Joins a servo motor to the reducer at a robot's shoulder and closes the grease space between them.

- Datum: the reducer's rear face and its axis.
- Reducer: flange 325 mm across; recess 240 mm across and 11 deep; O-ring of 262 mm bore in its face. Its 24 holes for M12 lie on a 304 mm circle, the first at 7.5°, with threads in the frame in front of the flange; the same screws must clamp this part.
- Motor: face 27 mm behind the datum, spigot 114.3 x 3.2 mm, four M12 holes on a 200 mm circle at 45°, flange 176 mm square; O-ring of 122 mm bore in its face.
- A 55 mm gear hub turns through the middle.
- Motor: 29 kg, overhung; 88 N m peak.
- Grease must be able to be pumped in from the motor's side.
- Room: 360 mm across.
- 600 a year.

This is a thick disc with faces at several heights, so I cast it in ductile iron and machine only what mates. Milling it from plate would turn much of the metal into chips.

The rim is 332 mm across, which leaves 4 mm outside the counterbores on the 304 mm circle. It is 22 mm thick: the screw heads sink 12.5 mm, and 9.5 mm stays under them.

A 256 mm boss rises to 27 mm for the motor. Toward the reducer, a 239.94 mm pilot stands 5 mm proud and centres the plate in the recess. It also makes the metal 32 mm thick under the motor's threads, so these stay blind and no grease creeps out along the screws.

The 70 mm bore clears the gear hub. A 10 mm hole at 106 mm radius, beside the motor's flange, takes the grease nipple.

The model, in CadQuery:

```python
"""Motor plate."""

import math
import cadquery as cq


def polar(r, angle, about=(0, 0)):
    return (about[0] + r * math.cos(math.radians(angle)), about[1] + r * math.sin(math.radians(angle)))


def ring(circle, count, start=0):
    return [polar(circle / 2, start + 360 * k / count) for k in range(count)]


DRAFT = 1.5
STOCK = 3
BLEND = 2.5
LEAD_IN = 1
PILOT_PLAY = 0.06
PITCH = {3: 0.5, 4: 0.7, 5: 0.8, 6: 1, 8: 1.25, 10: 1.5, 12: 1.75, 16: 2, 20: 2.5}  # ISO 261
TAP_DRILL = {3: 2.5, 4: 3.3, 5: 4.2, 6: 5, 8: 6.8, 10: 8.5, 12: 10.2, 16: 14, 20: 17.5}
CLEAR = {3: 3.4, 4: 4.5, 5: 5.5, 6: 6.6, 8: 9, 10: 11, 12: 13.5, 16: 17.5, 20: 22}  # ISO 273
SINK = {5: 10, 6: 11, 8: 15, 10: 18, 12: 20, 16: 26}  # counterbores
DRILL_POINT = 140
RV500N = dict(case_holes=ring(304, 24, 7.5), case_screw=12)
SPIGOT_H, SPIGOT_SEAT = 5, 6
CASE_PILOT = 240
BIG_MOTOR = dict(spigot=114.3, circle=200, screw=12)
GREASE_D = 10
PLATE_D, PLATE_RIM, PLATE_BOSS, PLATE_H, PLATE_BORE, PLATE_THREAD = 332, 22, 256, 27, 70, 20
PLATE_PILOT, PLATE_GREASE = CASE_PILOT - PILOT_PLAY, (0, -106)


def turned(outline):
    """A solid of revolution about z from corners (diameter, z)."""
    return (
        cq.Workplane("XZ")
        .polyline([(d / 2, z) for d, z in outline])
        .close()
        .revolve(360, (0, 0), (0, 1))
    )


def drafted(d, height):
    """The diameter of a drafted cast boss at a height below its top, d across at the top."""
    return d + 2 * height * math.tan(math.radians(2 * DRAFT))


def drill_point(d):
    return d / 2 / math.tan(math.radians(DRILL_POINT / 2))


def drill_depth(size, thread):
    return math.ceil(thread + 3 * PITCH[size])


def tapped(size, thread):
    core = TAP_DRILL[size]
    depth = drill_depth(size, thread)
    return turned([(0, 0), (size, 0), (size, -thread), (core, -thread), (core, -depth), (0, -depth - drill_point(core))])


plate = turned([
    (PLATE_BORE, -SPIGOT_H),
    (PLATE_PILOT - 2 * LEAD_IN, -SPIGOT_H),
    (PLATE_PILOT, LEAD_IN - SPIGOT_H),
    (PLATE_PILOT, 0),
    (drafted(PLATE_D, PLATE_RIM), 0),
    (PLATE_D, PLATE_RIM),
    (drafted(PLATE_BOSS, PLATE_H + STOCK - PLATE_RIM), PLATE_RIM),
    (drafted(PLATE_BOSS, STOCK), PLATE_H),
    (BIG_MOTOR["spigot"] + 2 * LEAD_IN, PLATE_H),
    (BIG_MOTOR["spigot"], PLATE_H - LEAD_IN),
    (BIG_MOTOR["spigot"], PLATE_H - SPIGOT_SEAT),
    (PLATE_BORE, PLATE_H - SPIGOT_SEAT),
])

# the inside corner where the boss meets the rim
plate = (
    plate.edges("%CIRCLE")
    .filter(lambda e: abs(e.Center().z - PLATE_RIM) < 0.01 and e.radius() < PLATE_D / 2 - 1)
    .fillet(BLEND)
)

screw_hole = tapped(BIG_MOTOR["screw"], PLATE_THREAD)
for x, y in ring(BIG_MOTOR["circle"], 4, 45):
    plate = plate.cut(screw_hole.translate((x, y, PLATE_H)))

plate = (
    plate.copyWorkplane(cq.Workplane("XY", origin=(0, 0, PLATE_H)))
    .pushPoints([PLATE_GREASE])
    .hole(GREASE_D)
)

case_screw = RV500N["case_screw"]
plate = (
    plate.copyWorkplane(cq.Workplane("XY", origin=(0, 0, PLATE_RIM)))
    .pushPoints(RV500N["case_holes"])
    .cboreHole(CLEAR[case_screw], SINK[case_screw], case_screw + 0.5, PLATE_RIM + 1)
)

result = plate
```
